Close the lower end of an air cylinder in a prosthetic shin; 1,000 a year.

Datum is a shoulder in the knee body, up positive. Above it, past a 0.3 mm chamfer, the bore is 30.8 mm wide to +7.5, then 30 mm. Below it a 34 mm tube with a 30 mm bore pushes up with 1,226 N, which your part passes to the shoulder.

The piston's underside comes down to +13.3, and its boss, 11.6 mm across, reaches 36 mm lower. Under the boss hangs a screw head, 8.5 mm across and 5 mm high. A return spring, 16.4 mm across, needs a seat at -35.5.

At +4.5 a throttle needle with an M5 × 0.5 thread enters from behind and an M5 grub screw from the right, seen from behind, its tip 12.5 mm from the axis. Air leaves past the needle into the tube. It comes back through a ball valve on the axis, which needs an M5 × 0.5 mouth and 12 mm of depth. Pressure reaches 20 bar.

This piece is a plug, a spring cup and a valve block at once. Turned from aluminium 6061-T6, all three stay on one axis.

The plug's top is at +12.5, 0.8 mm under the lowest piston, to keep dead air small. Its O-ring groove lies in the 30 mm bore. The plug is wider below, to fill the 30.8 mm entry, through which the ring passes the cross holes uncut.

A flange, 2 mm thick, is held between shoulder and tube. It bears on about 123 mm², so 1,226 N give 10 MPa. The tube also backs it against the air's 1.4 kN.

The pocket is 17 mm wide and 48 mm deep, for spring and boss. Its wall is 2 mm and sees under 10 MPa at 20 bar. The cup is 21 mm across and hangs free inside the tube.

The needle's thread and its 2 mm orifice are cut in the same piece, so they line up. A 1.6 mm vent leads down through the flange, and the ball valve sits in the cup's foot.

CAD program (FreeCAD, mm):

```python
"""Cylinder base. z = 0 is the plug's top, 12.5 mm above the shoulder in the knee body; z points up and x to the back."""

import FreeCAD as App
import Part
from FreeCAD import Vector

BREAK = 0.5  # edge chamfer
PLAY = 0.04  # clearance per side, taken off the plug's radius
FINE_PITCH = 0.5
BORE_R, ENTRY_R = 15, 15.4  # the wider entry lets the O-rings pass the cross holes uncut
SEAL_FLOOR, SEAL_WIDTH, SEAL_LAND = 13.3, 2.65, 1.2
BASE_PLUG = 12.5
BASE_FLANGE = 2
BASE_POCKET = 48
BASE_LENGTH = 60
POCKET_D, CUP_R = 17, 10.5
PLUG_R = BORE_R - PLAY
BASE_R = ENTRY_R - PLAY
ENTRY_STEP, BASE_STEP = ENTRY_R - BORE_R, -5  # height of the cones where bore and base narrow, and the top of the base's
TUBE_D = 34
BASE_SECTION = [
    (0, -BASE_LENGTH), (CUP_R - 1, -BASE_LENGTH), (CUP_R, 1 - BASE_LENGTH), (CUP_R, -BASE_PLUG - BASE_FLANGE), (TUBE_D / 2 - 0.1, -BASE_PLUG - BASE_FLANGE),
    (TUBE_D / 2 - 0.1, -BASE_PLUG), (BASE_R, -BASE_PLUG), (BASE_R, BASE_STEP - ENTRY_STEP), (PLUG_R, BASE_STEP), (PLUG_R, -0.3), (PLUG_R - 0.3, 0),
    (POCKET_D / 2 + BREAK, 0), (POCKET_D / 2, -BREAK), (POCKET_D / 2, -BASE_POCKET), (0, -BASE_POCKET),
]
BASE_GROOVE = (SEAL_FLOOR, -SEAL_LAND - SEAL_WIDTH, SEAL_WIDTH)
BASE_PORT = -8
GRUB_D = 5
GRUB_TIP = 12.5
ORIFICE_D = 2
ORIFICE_R = 10.2
ORIFICE_END = 6.3
THROAT_THREAD_R = 11
VENT_D = 1.6
VENT_R = 11.4
NEEDLE_THREAD = 5
INLET_D = 4.5
INLET_DEPTH = 11
INLET_PORT_D = 2
INLET_THREAD = 5
INLET_TAP = 5
INLET_LENGTH = 12

X, Y, Z = Vector(1, 0, 0), Vector(0, 1, 0), Vector(0, 0, 1)


def figure(corners):
    """A closed face through corners, given as x and z."""
    points = [Vector(x, 0, z) for x, z in corners]
    return Part.Face(Part.makePolygon(points + points[:1]))


def groove_section(groove, open_to):
    floor, foot, width = groove
    return figure([(floor, foot), (open_to, foot), (open_to, foot + width), (floor, foot + width)])


def throttle_ways(z, vent_to):
    """Orifice, threaded throat and vent of one throttle, and the pocket for the grub screw that holds its plug."""
    throat = Part.makeCylinder((NEEDLE_THREAD - FINE_PITCH) / 2, BORE_R, Vector(ORIFICE_R, 0, z), X)
    orifice = Part.makeCylinder(ORIFICE_D / 2, ORIFICE_R - ORIFICE_END, Vector(ORIFICE_END, 0, z), X)
    thread = Part.makeCylinder(NEEDLE_THREAD / 2, BORE_R, Vector(THROAT_THREAD_R, 0, z), X)
    vent = Part.makeCylinder(VENT_D / 2, abs(vent_to - z), Vector(VENT_R, 0, min(z, vent_to)), Z)
    grub = Part.makeCylinder(GRUB_D / 2 + 0.05, BORE_R, Vector(0, GRUB_TIP, z), Y)
    return throat.multiFuse([orifice, thread, vent, grub])


def inlet_ways():
    """Thread, ball pocket and port of one inlet valve, down from z = 0."""
    thread = Part.makeCylinder(INLET_THREAD / 2, INLET_TAP, Vector(0, 0, -INLET_TAP))
    pocket = Part.makeCylinder(INLET_D / 2, INLET_DEPTH, Vector(0, 0, -INLET_DEPTH))
    port = Part.makeCylinder(INLET_PORT_D / 2, INLET_LENGTH, Vector(0, 0, -INLET_LENGTH))
    return thread.multiFuse([pocket, port]).removeSplitter()


base = figure(BASE_SECTION).revolve(Vector(0, 0, 0), Z, 360)
base = base.cut(groove_section(BASE_GROOVE, BORE_R).revolve(Vector(0, 0, 0), Z, 360))
base = base.cut(throttle_ways(BASE_PORT, -BASE_LENGTH))
inlet = inlet_ways()
inlet.Placement = App.Placement(Vector(0, 0, -BASE_LENGTH), App.Rotation(X, 180))
base = base.cut(inlet)

result = base.removeSplitter()
Part.show(result)
```
